Design the housing that carries one wheel axle of an outdoor robot through its hull wall. Positions are measured along the axle from the wall's outer face.

- Axle bearings: two, 25 x 47 x 12 mm, at 20 to 8 mm inside and 8 to 20 mm outside. The housing must hold them both ways. A loose spacer sleeve, 42 x 46.9 x 16 mm, lies between their outer rings.
- Shaft seal: 30 x 40 x 7 mm, 21 to 28 mm outside.
- It is centred by a 62 mm bore in the frame, which runs from 5.5 to 33 mm inside. The wall's own hole is 64 mm and doesn't locate.
- Four M6 screws on an 80 mm circle, with sealing washers under their heads, pull it against the wall.
- The turning wheel hub begins 34 mm outside.
- Load: 490 N upward at the tyre, 43 mm outside.
- Rain must not pass the wall. The unit goes in from outside.
- 800 a year.

Both bearings must share one true bore, so the housing is turned from 6061 bar, with spigot, flange face and seats cut in one chucking. Black anodising protects it outdoors.

The tyre's load puts 490 × 57/28 = 1,000 N on the outer bearing. The wall round it is 6.5 mm thick.

The 47 mm bore ends in a shoulder beyond the outer bearing, and a circlip groove behind the inner one closes the stack. The spacer between them passes the thrust on, so that shoulder and circlip hold both bearings both ways. The seal sits in a 40 mm bore behind a 32 mm lip. The housing ends 30 mm outside the wall, 4 mm short of the hub.

A 61.97 mm spigot centres it in the frame. The 94 mm flange bears on a 69 mm land; outside that, a step 0.8 mm deep takes a 1 mm gasket, so metal sets the position and the rubber is squeezed by a fixed 0.2 mm.

The model, in CadQuery:

```python
"""Bearing housing. z runs outward along the axle from the spigot's inner end; the wall's outer face lies at z = 26.
HULL_W and HOUSING_OUT are the distances of that face and that end from the robot's middle plane."""

import math
import cadquery as cq

PLATE = 8
CLEAR = {2: 2.4, 3: 3.4, 4: 4.5, 5: 5.5, 6: 6.6, 8: 9}  # clearance holes
HULL_W = 170
HOUSING_OUT = 144
SPIGOT_D = 62
FLANGE_D = 94
FLANGE_CIRCLE = 80
FLANGE_LAND = 69
FLANGE_STEP = 0.8


def broken(profile):
    """(diameter, z) points of a turned profile, in which a third number is a chamfer."""
    points = []
    for k, (d, z, *edge) in enumerate(profile):
        if not edge:
            points.append((d, z))
            continue
        for other in (profile[k - 1], profile[(k + 1) % len(profile)]):
            run = math.hypot((other[0] - d) / 2, other[1] - z)
            points.append((d + (other[0] - d) * edge[0] / run, z + (other[1] - z) * edge[0] / run))
    return points


HOUSING = [(47, 0, 0.8), (SPIGOT_D - 0.03, 0, 1), (SPIGOT_D - 0.03, 26), (FLANGE_LAND, 26), (FLANGE_LAND, 26 + FLANGE_STEP), (FLANGE_D, 26 + FLANGE_STEP, 0.3), (FLANGE_D, 34, 0.5), (60, 34), (60, 56, 2), (32, 56), (32, 54), (40, 54), (40, 46, 0.6), (47, 46),
           (47, 6), (49.5, 6), (49.5, 4.15), (47, 4.15)]  # H7 for 6005, H8 for the seal, groove for DIN 472

housing_screws = (
    cq.Workplane("XY", origin=(0, 0, HULL_W + PLATE - HOUSING_OUT))
    .polarArray(FLANGE_CIRCLE / 2, 45, 360, 4)
    .circle(CLEAR[6] / 2)
    .extrude(-PLATE)
)

housing = (
    cq.Workplane("XZ")
    .polyline([(d / 2, z) for d, z in broken(HOUSING)])
    .close()
    .revolve(360, (0, 0, 0), (0, 1, 0))
    .cut(housing_screws)
)

result = housing
```
